One of two blades of a small quadcopter's rotor that turns anticlockwise, seen from above. The blade swings on a 2.2 mm upright pin, 6.1 mm from the rotor axis, in a 2.2 mm gap between two plates that end 4.1 mm beyond the pin's axis; a boss of 5.44 mm diameter stands on the axis between them. In flight, spin throws it straight out. The pair must lift 0.27 N at 6,500 rpm and 0.43 N at 8,200 rpm. The tip may reach 60 mm from the axis, and the arm below passes 9.4 mm under the middle of the gap. Blades hit furniture, walls and sometimes fingers. Yearly need is 1,200,000.

A blade that hits things should bend and recover, so it is moulded in polypropylene, which is also light. At about 0.5 g, centred 27 mm from the axis, it pulls with 0.0005 × 0.027 × 859² = 10 N at full speed. The eye has 2.0 × 1.9 mm on each side of its bore, so it sees about 1.3 MPa.

The eye is 6.4 mm wide with a 2.4 mm bore, and 1.9 mm thick in the 2.2 mm gap, so it swings freely and clears the boss by 0.18 mm. It runs out into the blade as a rounded arch.

The tip lies 54 mm from the axis. Seen from above, the blade is widest, 14.9 mm, about 20 mm out and narrows to 8 mm at the tip. Pitch falls from 21° to 10° over the same length, because the tip moves faster through the air. Sections are 0.7 mm thick at the edges and about 1 mm in the middle.

The part in FreeCAD (millimetres):

```python
"""Blade A. The origin lies on the pin's axis, 6.1 mm from the rotor's, at the middle of the gap; x runs to the tip and z up."""

import FreeCAD as App
import Part
from FreeCAD import Vector
from math import radians, tan

PIN_D = 2.2
EYE_D, EYE_T, ARCH_END, ARCH_R, ARCH_EDGE = 6.4, 1.9, 9.6, 2.3, 0.4
BLADE = [(4.6, 4.1, -3.0, 6, 0.1, 1.0, 0.1), (9.5, 5.9, -7.0, 17, 0.5, 1.05, 0.7), (14.3, 6.5, -8.4, 21, 0.7, 1.05, 0.7), (19.2, 6.3, -8.1, 20, 0.7, 1.0, 0.55),
         (24, 5.9, -7.45, 18, 0.65, 1.0, 0.4), (28.8, 5.5, -6.8, 16, 0.6, 0.95, 0.3), (33.7, 5.1, -6.1, 14.5, 0.5, 0.9, 0.2), (38.5, 4.7, -5.45, 13, 0.45, 0.9, 0.1),
         (43.4, 4.3, -4.8, 11.5, 0.4, 0.85, 0.05), (48.2, 3.9, -4.1, 10, 0.3, 0.85, 0)]
BLADE_EDGE, TIP_R = 0.7, 1.6


def camber_line(row):
    """Leading edge, middle and trailing edge of a blade's section."""
    x, lead, trail, pitch, camber, _, drop = row
    return [Vector(x, y, y * tan(radians(pitch)) - drop - sag) for y, sag in ((lead, camber), ((lead + trail) / 2, 0), (trail, camber))]


def arch_pocket():
    z, nose, r = 0.1, ARCH_END - ARCH_R, ARCH_R - 1.1
    arc = Part.Arc(Vector(nose, r, z), Vector(ARCH_END - 1.1, 0, z), Vector(nose, -r, z)).toShape()
    sides = Part.makePolygon([Vector(nose, -r, z), Vector(3.6, -1.75, z), Vector(3.6, 1.75, z), Vector(nose, r, z)])
    return Part.Face(Part.Wire([arc] + sides.Edges)).extrude(Vector(0, 0, 2))


def blade_eye():
    """The eye, which runs out as a rounded arch."""
    r, nose, z = EYE_D / 2, ARCH_END - ARCH_R, -EYE_T / 2
    back = Part.Arc(Vector(0, r, z), Vector(-r, 0, z), Vector(0, -r, z)).toShape()
    right = Part.makePolygon([Vector(0, -r, z), Vector(2, -r, z), Vector(nose, -ARCH_R, z)])
    front = Part.Arc(Vector(nose, -ARCH_R, z), Vector(ARCH_END, 0, z), Vector(nose, ARCH_R, z)).toShape()
    left = Part.makePolygon([Vector(nose, ARCH_R, z), Vector(2, r, z), Vector(0, r, z)])
    eye = Part.Face(Part.Wire([back] + right.Edges + [front] + left.Edges)).extrude(Vector(0, 0, EYE_T))
    eye = eye.makeFillet(ARCH_EDGE, [e for e in eye.Edges if e.CenterOfMass.z > EYE_T / 2 - 0.01])
    return eye.cut(Part.makeCylinder((PIN_D + 0.2) / 2, EYE_T, Vector(0, 0, z)))


def make_blade_a():
    """Turns anticlockwise, seen from above."""
    sections = []
    for row in BLADE:
        lead, middle, trail = camber_line(row)
        edge, half = Vector(0, 0, BLADE_EDGE / 2), Vector(0, 0, row[5] / 2)
        sections.append(Part.Wire([
            Part.Arc(lead + edge, middle + half, trail + edge).toShape(),
            Part.LineSegment(trail + edge, trail - edge).toShape(),
            Part.Arc(trail - edge, middle - half, lead - edge).toShape(),
            Part.LineSegment(lead - edge, lead + edge).toShape(),
        ]))
    blade = Part.makeLoft(sections, True, False, False, 8)

    # the tip's two round corners
    tip, lead, trail = BLADE[-1][:3]
    middle, width = (lead + trail) / 2, lead - trail + 0.7
    outline = Part.makeBox(10, width, 6, Vector(tip - 0.1 - 10, middle - width / 2, -3))
    outline = outline.makeFillet(TIP_R + 0.3, [e for e in outline.Edges if e.BoundBox.ZLength > 5])
    waste = Part.makeBox(2 * TIP_R, 12, 6, Vector(tip - TIP_R, middle - 6, -3)).cut(outline)

    blade = blade.cut(waste).fuse(blade_eye()).removeSplitter()
    return blade.cut(arch_pocket()).removeSplitter()


result = make_blade_a()
Part.show(result)
```
